Each front corner of our serving robot rests on a rocking beam. This part holds the beam's pivot pin and carries the upright above it. Take the pin's axis as datum; it runs crosswise.

- Pin: 10 mm. The beam's hub is 52 mm wide over its bush flanges, reaches 11 mm below the axis and swings 5 degrees each way. The beam stands on a caster in front and a drive wheel behind; with the caster trailing, the line between the points where they touch the floor crosses the pin 28 mm outboard of the hub's middle.
- Floor plate: 3 mm thick, top face 21 mm below the axis. Its 5.5 mm holes are at (14, −11) and (−14, 11), its 4.1 mm locating holes at (14, 12) and (−14, −12); x points outward from the hub's middle; seen from the front, y points rearward on the right side and forward on the left.
- Deck: underside 132 mm above the axis, with two 6.6 mm holes at x 46, y ±11. The upright's foot is bolted down there.

Load: half the loaded robot, 334 N, and 1,000 N in a shock. The pin must stay square to the robot. Indoors, with damp floors. 6,000 a year.

Load arrives at the deck and leaves at the pin, so one strip does both jobs. A 40 x 5 mm flat bar of S235 is bent into a short inner ear, a sole, a tall outer leg and a flange under the deck. No weld is needed.

The ears are 52.6 mm apart, which leaves the hub 0.6 mm of side play. The sole's top is 5 mm below the hub, enough for the swing.

The deck's screws are 17 mm outboard of the leg. In a shock, 1,000 N x 17.2 mm bends it; at the weakest section, through the pin's hole, that is 17,200 / 125 mm³ = 138 MPa, below the steel's 235.

Two 4 mm dowels in the sole set the pin square; the M5 screws only clamp. The holes for pin and dowels are reamed in one jig, because their relation matters most. Sole and flange are tapped M5 and M6, and zinc plating deals with damp.

CAD program (CadQuery, mm):

```python
"""Pivot bracket. Its leg takes the upright's load straight down to the pin, on the line between the caster and the tyre."""

import cadquery as cq

SIDES = (1, -1)
PLATE_Z = 38
PLATE_T = 3
PLATE_TOP = PLATE_Z + PLATE_T
DECK_TOP = 196
DECK_T = 2
PIVOT_Y, PIVOT_Z = -95, 62  # of the pin, in the robot's coordinates
POST_X = 196
LEG_BOLTS = [(s * POST_X, PIVOT_Y + t * 11) for s in SIDES for t in SIDES]  # at the front the deck stands on the pivot brackets
ROCKER_X = 143
ROCKER_B = 36
PIVOT_B = 50
PIN_D = 10
PIVOT_X = ROCKER_X + (PIVOT_B - ROCKER_B) / 2
FORK_GAP = PIVOT_B + 2.6
FORK_T = 5
FORK_B = 40
FORK_SCREWS = [(s * 14, -s * 11) for s in SIDES]
DOWEL_D = 4
DOWELS = [(s * 14, s * 12) for s in SIDES]


def bend(body, corners, radius):
    """Rounds the edges along y through the corners (x, z)."""
    edges = [body.edges(cq.selectors.NearestToPointSelector((x, 0, z))).val() for x, z in corners]
    return body.newObject(edges).fillet(radius)


def drill(points, d, z):
    """Tools for holes through the sheet whose underside is at z."""
    return cq.Workplane("XY", origin=(0, 0, z - 1)).pushPoints(points).circle(d / 2).extrude(FORK_T + 2)


# The pivot bracket about its pin: inner ear, sole, outer leg, and the flange under the deck.
inner = FORK_GAP / 2
outer = inner + FORK_T
sole = PLATE_TOP - PIVOT_Z
top = DECK_TOP - DECK_T - PIVOT_Z
end = POST_X + 12 - PIVOT_X

bracket = (
    cq.Workplane("XZ")
    .polyline([
        (-outer, 14),
        (-outer, sole),
        (outer, sole),
        (outer, top - FORK_T),
        (end, top - FORK_T),
        (end, top),
        (inner, top),
        (inner, sole + FORK_T),
        (-inner, sole + FORK_T),
        (-inner, 14),
    ])
    .close()
    .extrude(FORK_B / 2, both=True)
)
bracket = bend(bracket, [(-inner, sole + FORK_T), (inner, sole + FORK_T), (outer, top - FORK_T)], FORK_T)
bracket = bend(bracket, [(-outer, sole), (outer, sole), (inner, top)], 2 * FORK_T)

leg_taps = [(x - PIVOT_X, y - PIVOT_Y) for x, y in LEG_BOLTS[:2]]

result = (
    bracket
    .cut(cq.Workplane("YZ").circle(PIN_D / 2).extrude(FORK_GAP, both=True))
    .cut(drill(FORK_SCREWS, 5, sole))
    .cut(drill(DOWELS, DOWEL_D, sole))
    .cut(drill(leg_taps, 6, top - FORK_T))
)
```
